- The operator's control housing, across the front of a bench machine's base.
- Datum: y 0 at the deck's front edge, rearward positive; z up from the bench. The deck's top is at z 132.
- A cross plate stands inside it, at y -10 to 0 and z 15 to 128.
- With a 2 mm cap on each end it is as wide as the base, 552 mm. The caps are screwed to it with M4 and carry it on the cross plate.
- It holds three 19 mm push buttons and a 22 mm emergency stop, 36 mm deep and 20 mm across at its tail, all pressed from above; a 28 x 22 mains rocker; and a USB socket, cutout 17 x 9, with M3 screws 26 mm apart.
- It needs an M4 earth point inside.
- Room: 80 mm ahead of the deck, and nothing below z 10.
- 200 a year.

The housing has one profile over its whole width, so it is extruded in 6063-T6 with a 3 mm wall and sawn to 548 mm. Only openings, screw holes and threads are machined.

The buttons sit on a desk that slopes by 31 degrees, where a hand comes down on them. The slope also makes room behind: the stop's tail ends 2.7 mm ahead of the cross plate. The nose reaches 68 mm forward. Below it the face steps back by 20 mm, and there the rocker and the USB socket, at opposite ends, are sheltered from knocks.

Three round ports, 8 mm across, run along the inside of the section. Tapped M4 at both ends, they take the caps' screws without any welded or loose part. A thicker land behind the nose gives the earth screw its thread without piercing the visible face.

CAD program (CadQuery, mm):

```python
"""Console."""

import math
import cadquery as cq

UP = (0, 0, 1)
SIDES = (-1, 1)
PITCH = {3: 0.5, 4: 0.7, 5: 0.8, 6: 1.0, 8: 1.25}
CLEARANCE = {3: 3.4, 4: 4.5, 5: 5.5, 6: 6.6, 8: 9}
BASE_X = 276
DECK_Z = 132
CONSOLE_LINE = [(0, DECK_Z), (-15, DECK_Z, 6), (-68, 100, 8), (-68, 73, 6), (-48, 60, 2), (-48, 11, 7), (0, 11)]
CONSOLE_WALL, CAP_T = 3, 2
CONSOLE_X = BASE_X - CAP_T
CONSOLE_PORTS = [(-14.5, 124.5), (-61, 86), (-40, 18)]
SLOPE = math.atan2(CONSOLE_LINE[1][1] - CONSOLE_LINE[2][1], CONSOLE_LINE[1][0] - CONSOLE_LINE[2][0])
BUTTON_X, STOP_X, BUTTON_DOWN_SLOPE = (70, 120, 220), 170, 29
BUTTON_D = 19
STOP_D = 22
PANEL_Y, PANEL_Z = CONSOLE_LINE[4][0], 41
USB_X, USB_CUTOUT, USB_PITCH = -216, (17, 9), 26
ROCKER_X = 218
ROCKER_CUTOUT = (28, 22)
CONSOLE_EARTH = (-120, CONSOLE_PORTS[1][0] + 5, CONSOLE_PORTS[1][1])
DESK = cq.Plane((0, *CONSOLE_LINE[1][:2]), (1, 0, 0), (0, -math.sin(SLOPE), math.cos(SLOPE)))


def tapped(body, plane, points, size, depth):
    """Blind threads, drilled three pitches deeper."""
    pitch = PITCH[size]
    return (
        body.copyWorkplane(cq.Workplane(plane))
        .pushPoints(points)
        .cboreHole(size - pitch, size, depth, depth + 3 * pitch)
    )


def wall_section(line, thickness):
    """The section of a bent wall: one face follows the line's corners, the metal lies to its left."""
    ways = [(cq.Vector(*b[:2]) - cq.Vector(*a[:2])).normalized() for a, b in zip(line, line[1:])]
    other = []
    for corner, before, after in zip(line, [ways[0], *ways], [*ways, ways[-1]]):
        point = cq.Vector(*corner[:2]) + cq.Vector(*UP).cross(before + after) * (thickness / (1 + before.dot(after)))
        other.append((point.x, point.y, *(r - math.copysign(thickness, before.cross(after).z) for r in corner[2:])))
    return [*line, *other[::-1]]


def profile():
    """A workplane in (y, z) at the console's left end."""
    return cq.Workplane("YZ", origin=(-CONSOLE_X, 0, 0))


def console_body():
    section = wall_section(CONSOLE_LINE, CONSOLE_WALL)
    body = profile().polyline([c[:2] for c in section]).close().extrude(2 * CONSOLE_X)
    for y, z, radius in (c for c in section if len(c) == 3):
        body = body.edges(cq.selectors.NearestToPointSelector((0, y, z))).fillet(radius)

    for (y, z), (dy, dz) in zip(CONSOLE_PORTS, ((0, 1), (-1, 0), (0, -1))):  # screw ports, each on a neck to its wall
        body = body.union(profile().center(y, z).circle(4).extrude(2 * CONSOLE_X))
        body = body.union(profile().center(y + 3 * dy, z + 3 * dz).rect(5, 5).extrude(2 * CONSOLE_X))

    # land for the earth terminal
    low, high = CONSOLE_LINE[2][0] + 1, CONSOLE_EARTH[1]
    land = (
        profile()
        .center((low + high) / 2, CONSOLE_EARTH[2])
        .rect(high - low, 11)
        .extrude(2 * CONSOLE_X)
        .edges("|X")
        .fillet(0.5)
    )
    return body.union(land)


body = console_body()

for xs, d in ((BUTTON_X, BUTTON_D), ((STOP_X,), STOP_D)):
    body = (
        body.copyWorkplane(cq.Workplane(DESK))
        .pushPoints([(x, -BUTTON_DOWN_SLOPE) for x in xs])
        .hole(d + 0.3, CONSOLE_WALL)
    )

for x, size in ((USB_X, USB_CUTOUT), (ROCKER_X, ROCKER_CUTOUT)):
    cutout = (
        cq.Workplane("XZ", origin=(x, PANEL_Y, PANEL_Z))
        .rect(*size)
        .extrude(-CONSOLE_WALL)
        .edges("|Y")
        .fillet(1.6)
    )
    body = body.cut(cutout)

body = (
    body.copyWorkplane(cq.Workplane("XZ", origin=(USB_X, PANEL_Y, PANEL_Z)))
    .pushPoints([(-USB_PITCH / 2, 0), (USB_PITCH / 2, 0)])
    .hole(CLEARANCE[3], CONSOLE_WALL)
)

body = tapped(body, cq.Plane(CONSOLE_EARTH, (1, 0, 0), (0, 1, 0)), [(0, 0)], 4, 6.5)
for side in SIDES:
    end = cq.Plane((side * CONSOLE_X, 0, 0), (0, side, 0), (side, 0, 0))
    body = tapped(body, end, [(side * y, z) for y, z in CONSOLE_PORTS], 4, 10)

result = body
```
